Cover the back of the pelvis on a standing figure whose hips are tipped 5°, lower on its left. No load, indoors, 30 a year.

The datum is the centre of the pelvis plate's top face. The plate ends 50 mm behind it, and has M4 threads 40 mm to each side, 44 mm back. Under it sit the two leg flanges, 70 mm square, centred 88 mm to each side. The front half of the pelvis armour ends 3 mm ahead of the datum.

Above, the waist turns 30° either way. It carries two rod ends, 66 mm to each side and 50 mm back, whose lowest point is 52 mm up; they must swing freely over this cover. Stay within 120 mm behind the datum and 120 mm below it. The style is flat facets, and the thighs' armour needs the sides left open.

A faceted hull with a 3 mm wall, printed in PA12 and painted: at 30 a year no tool is worth making. The hull is tipped 5° with the hips, but its lugs are level, since the plate is.

Two lugs, 14 mm wide and 5 mm thick, lie on the plate over the M4 threads. An M4 × 12 screw leaves 7 mm in the plate.

The top is cut level 42 mm above the datum. The rod ends come down to 52 mm, so they pass 10 mm over the edge as the waist turns.

The sides are open beyond 50 mm from the middle, back to 53 mm behind the datum. That clears the leg flanges, which begin 53 mm out, and the plate's rear edge by 3 mm each. The hull ends 3 mm behind the datum, so a 6 mm gap is left to the front half. It reaches 106 mm behind the datum at most.

CAD program (OpenSCAD, mm):

```openscad
// Pelvis back. The origin lies 1012 mm straight below the brief's datum; z points up and y to the back.

$fn = 96;
eps = 0.01;

SIDES = [1, -1];  // the robot faces -y, and its left is +x
WALL = 3;
CLEAR = 4.5;  // clearance hole of an M4 screw
PELVIS_TILT = 5;
PELVIS_Z = 1000;
PELVIS_T = 12;
DISC_Z = 985;
PELVIS_LUG = [40, 44];
MODULE_H = 56;
YAW_Z = PELVIS_Z + PELVIS_T + MODULE_H;
LUG_Z = PELVIS_Z + PELVIS_T;
LUG_T = 5;
TOP = YAW_Z - 14;
Y = [0, 1, 0];
Z = [0, 0, 1];

// Points and their mirror images.
function paired(points) = [each points, for (p = points) [-p.x, p.y, p.z]];

PELVIS_BACK = paired([
    [44, 90, 90], [90, 66, 90], [92, 3, 90],
    [46, 106, 20], [92, 84, 20],
    [40, 102, -22], [88, 78, -10], [92, 3, -8],
    [16, 74, -78], [24, 50, -82], [24, 3, -84]
]);

// The planes of the convex body round the points, each once, as [outward normal, distance from the origin].
function planes(points, tol = 1e-6) =
    let (last = len(points) - 1)
    [for (i = [0 : last - 2], j = [i + 1 : last - 1], k = [j + 1 : last])
        let (
            c = cross(points[j] - points[i], points[k] - points[i]),
            n = c / norm(c),
            heights = [for (p = points) (p - points[i]) * n],
            outward = max(heights) < tol,
            inward = min(heights) > -tol,
            touching = [for (m = [0 : k]) if (abs(heights[m]) < tol) m]
        )
        if ((outward || inward) && len(touching) == 3)
            outward ? [n, n * points[i]] : [-n, -(n * points[i])]
    ];

// The convex body round the points.
module faceted(points) {
    hull()
        polyhedron(points, [for (i = [0 : len(points) - 3]) [i, i + 1, i + 2]]);
}

// Everything below the plane at this distance along the normal.
module half_space(normal, distance, size = 1000) {
    translate(normal * distance)
        rotate([0, acos(normal.z), atan2(normal.y, normal.x)])
            translate([-size / 2, -size / 2, -size])
                cube(size);
}

// The room inside the convex body, behind a wall.
module faceted_room(points, wall, open_toward) {
    intersection_for (plane = planes(points)) {
        open = max([for (d = open_toward) plane[0] * d]) > 0.98;
        half_space(plane[0], plane[1] - (open ? -1 : wall));
    }
}

module pelvis_place() {
    translate([0, 0, DISC_Z])
        rotate([0, PELVIS_TILT, 0])
            children();
}

module room() {
    difference() {
        pelvis_place() faceted_room(PELVIS_BACK, WALL, [Z, -Y]);
        // screw lugs, running into the back wall
        for (side = SIDES)
            translate([side * PELVIS_LUG.x - 7, PELVIS_LUG.y - 7, LUG_Z])
                cube([14, 130 - PELVIS_LUG.y + 7, LUG_T]);
    }
}

difference() {
    pelvis_place() faceted(PELVIS_BACK);
    room();
    translate([-150, -150, TOP])
        cube([300, 300, 80]);
    for (side = SIDES) {
        // open toward the hips
        translate([side > 0 ? 50 : -150, -53, 850])
            cube([100, 106, 300]);
        translate([side * PELVIS_LUG.x, PELVIS_LUG.y, LUG_Z - eps])
            cylinder(d = CLEAR, h = LUG_T + 2 * eps);
    }
}
```
